This is the front lower quarter of an outdoor lifter's cover: floor and end wall in one, 300 a year. Origin: the lifter's middle, at the floor's underside; x to the right seen from the front, y forward, z up (a left-handed set). It slides in from the front over fitted parts.

- Outer faces: x = ±110, y = 230. The rear half meets it at y = 0, the hood at z = 162. Side flaps close on its edges.
- A 10 mm frame plate at x = 0 rises through the floor to y = 128; its shoulder carries the floor to y = 200.
- M5 screws: x = -30, y = 162 and 190; chain box, x = 24 and 60, y = 116.
- M4 joint screws, both sides: y = 35, z = 13; y = 217, z = 112.
- Drain port, 24 mm wide: x = 74, y = 25.
- A 16 mm chain bar pierces the wall: x = 81 to 103, z = 129.
- Pump air leaves through the floor around x = -75, y = 168; the pump's silencer sits beyond the floor's edge, at x = -131, y = 209, z = 72.
- Up to 2 kg of wet chain lies on the floor.

It carries the chain box, 2 kg of chain and the cover's joints, but no lifting load, so 1.5 mm sheet is enough. I cut and fold it from pre-galvanised DX51D, which needs no coating afterwards.

Floor and end wall are one sheet, and 21 mm flanges along the sides stiffen both. The flaps close on these, and the M4 joint screws pass through them. Small notches at the corners keep the folds apart.

Because it slides in from the front, the openings for fixed parts run out to an edge. A 12 mm slot for the frame plate starts at the rear joint and ends at y = 130. A 34 mm slot for the drain port starts there too and ends at y = 42. The chain bar gets a notch from x = 79 to the side and from z = 120 up, 1 mm below the bar.

Four slots of 36 x 5 mm let out the pump's air. Two 8 mm holes at y = 200 drain the water that the chain brings in. The edges at both joints are cut back 0.3 and 0.6 mm for clearance.

The model, in FreeCAD:

```python
"""Front wall.

Drawn with y to the rear and z = 0 lying 173 mm below the floor's underside: the brief's (x, y, z) is (x, -y, z + 173) here.
"""

import FreeCAD as App
import Part
from FreeCAD import Vector
import math

X, Y, Z = Vector(1, 0, 0), Vector(0, 1, 0), Vector(0, 0, 1)
SIDES = (-1, 1)
CLEAR = {3: 3.4, 4: 4.5, 5: 5.5, 6: 6.6, 8: 9}  # ISO 273 clearance holes
SPINE_T = 10
LIMB_Y = 128
DRAIN_X = 74
DRAIN_Y = -25
SMALL_SOCKET = dict(collar=24)  # the drain port; its collar sets the width of the floor's slot
SHELL_X = 110
SHELL_Y = 230
FLOOR_Z = 173
SEAM_Z = 335
SHELL_T, SHELL_FLANGE, SEAM_GAP = 1.5, 21, 0.6
SHELL_BEND = 2 * SHELL_T
FLOOR_TOP = FLOOR_Z + SHELL_T
OUTLET_X, OUTLET_Z = 79, 293  # its sill lies behind the chain
STRAP_PITCH = 70
STRAP_INSET = 13
STRAP_Z = 320
SHELL_SCREW_X, SHELL_SCREW_Y = -30, (162, 190)
BIN_Y = -129
BIN_SCREWS = [(x, BIN_Y + 13) for x in (24, 60)]
PUMP_Y = 168


def rod(d, start, end):
    """A round rod between two points."""
    way = end - start
    return Part.makeCylinder(d / 2, way.Length, start, way)


def slab(length, width, z0, z1, radius=0, centre=(0, 0)):
    corner = Vector(centre[0] - length / 2, centre[1] - width / 2, z0)
    box = Part.makeBox(length, width, z1 - z0, corner)
    if radius:
        upright = [e for e in box.Edges if e.BoundBox.ZLength > (z1 - z0) / 2]
        box = box.makeFillet(radius, upright)
    return box


def holes(d, *centres):
    """Round cutters through the floor."""
    return [Part.makeCylinder(d / 2, SHELL_T, Vector(x, y, FLOOR_Z)) for x, y in centres]


def slot(start, end, width):
    """A cutter through the floor, round about the points start and end."""
    a, b = Vector(*start, FLOOR_Z), Vector(*end, FLOOR_Z)
    tip = (b - a) * (width / 2 / (b - a).Length)
    side = Z.cross(tip)
    wire = Part.Wire([
        Part.LineSegment(a - side, b - side).toShape(),
        Part.Arc(b - side, b + tip, b + side).toShape(),
        Part.LineSegment(b + side, a + side).toShape(),
        Part.Arc(a + side, a - tip, a - side).toShape(),
    ])
    return Part.Face(wire).extrude(Z * SHELL_T)


def flange(start, end, out, up, t, leg, r=None):
    """A square fold along the sheet's inner edge from start to end; leg is its outside length, r its inside radius."""
    r = r or t
    start, end = Vector(*start), Vector(*end)
    c = math.sqrt(0.5)

    def at(u, v):
        return start + out * u + up * v

    wire = Part.Wire([
        Part.Arc(at(0, 0), at(r * c, r - r * c), at(r, r)).toShape(),
        Part.LineSegment(at(r, r), at(r, leg - t)).toShape(),
        Part.LineSegment(at(r, leg - t), at(r + t, leg - t)).toShape(),
        Part.LineSegment(at(r + t, leg - t), at(r + t, r)).toShape(),
        Part.Arc(at(r + t, r), at((r + t) * c, r - (r + t) * c), at(0, -t)).toShape(),
        Part.LineSegment(at(0, -t), at(0, 0)).toShape(),
    ])
    return Part.Face(wire).extrude(end - start)


def lower_wall(end):
    """Half of the floor and the end wall up to the seam, with flanges on which the flaps close."""
    t, x, relief = SHELL_T, SHELL_X - SHELL_BEND, 3
    y0, y1, wall, top = end * SEAM_GAP / 2, end * (SHELL_Y - SHELL_BEND), end * (SHELL_Y - SHELL_T), SEAM_Z - SEAM_GAP

    notched = [(x, y0), (x, y1 - end * SHELL_FLANGE), (x - relief, y1 - end * SHELL_FLANGE), (x - relief, y1)]
    corners = notched + [(-u, v) for u, v in notched[::-1]]
    points = [Vector(u, v, FLOOR_Z) for u, v in corners]
    floor = Part.Face(Part.makePolygon(points + points[:1])).extrude(Z * t)
    cuts = [slab(SPINE_T + 2, 2 * LIMB_Y + 4, FLOOR_Z, FLOOR_TOP, 2)]
    cuts += holes(CLEAR[5], *[(SHELL_SCREW_X, end * y) for y in SHELL_SCREW_Y])
    for i in range(4):
        y = end * PUMP_Y + 14 * (i - 1.5)
        cuts.append(slot((-75 - 15.5, y), (-75 + 15.5, y), 5))  # pump exhaust and cooling air
    floor = floor.cut(cuts)

    folds = [
        flange((relief - x, y1, FLOOR_TOP), (x - relief, y1, FLOOR_TOP), Y * end, Z, t, top - FLOOR_Z),
        slab(2 * x, t, FLOOR_Z + SHELL_BEND + 1, top, centre=(0, wall + end * t / 2)),
    ]
    for s in SIDES:
        folds.append(flange((s * x, y0, FLOOR_TOP), (s * x, y1 - end * SHELL_FLANGE, FLOOR_TOP), X * s, Z, t, SHELL_FLANGE))
        folds.append(flange((s * x, wall, FLOOR_Z + SHELL_BEND + 1), (s * x, wall, top), X * s, Y * -end, t, SHELL_FLANGE))
    part = floor.multiFuse(folds).removeSplitter()

    for y, z in ((STRAP_PITCH / 2, FLOOR_Z + STRAP_INSET), (SHELL_Y - STRAP_INSET, STRAP_Z - STRAP_PITCH / 2)):
        part = part.cut(rod(CLEAR[4], Vector(-SHELL_X, end * y, z), Vector(SHELL_X, end * y, z)))
    return part


part = lower_wall(-1)
cuts = [Part.makeBox(SHELL_X, SHELL_FLANGE, SEAM_Z - OUTLET_Z, Vector(OUTLET_X, -SHELL_Y, OUTLET_Z))]  # chain outlet
cuts.append(slot((DRAIN_X, -DRAIN_Y), (DRAIN_X, DRAIN_Y), SMALL_SOCKET["collar"] + 10))
cuts += holes(CLEAR[5], *BIN_SCREWS)
cuts += holes(8, *[(x, -200) for x, _ in BIN_SCREWS])  # drains of the chain compartment

result = part.cut(cuts).removeSplitter()
Part.show(result)
```
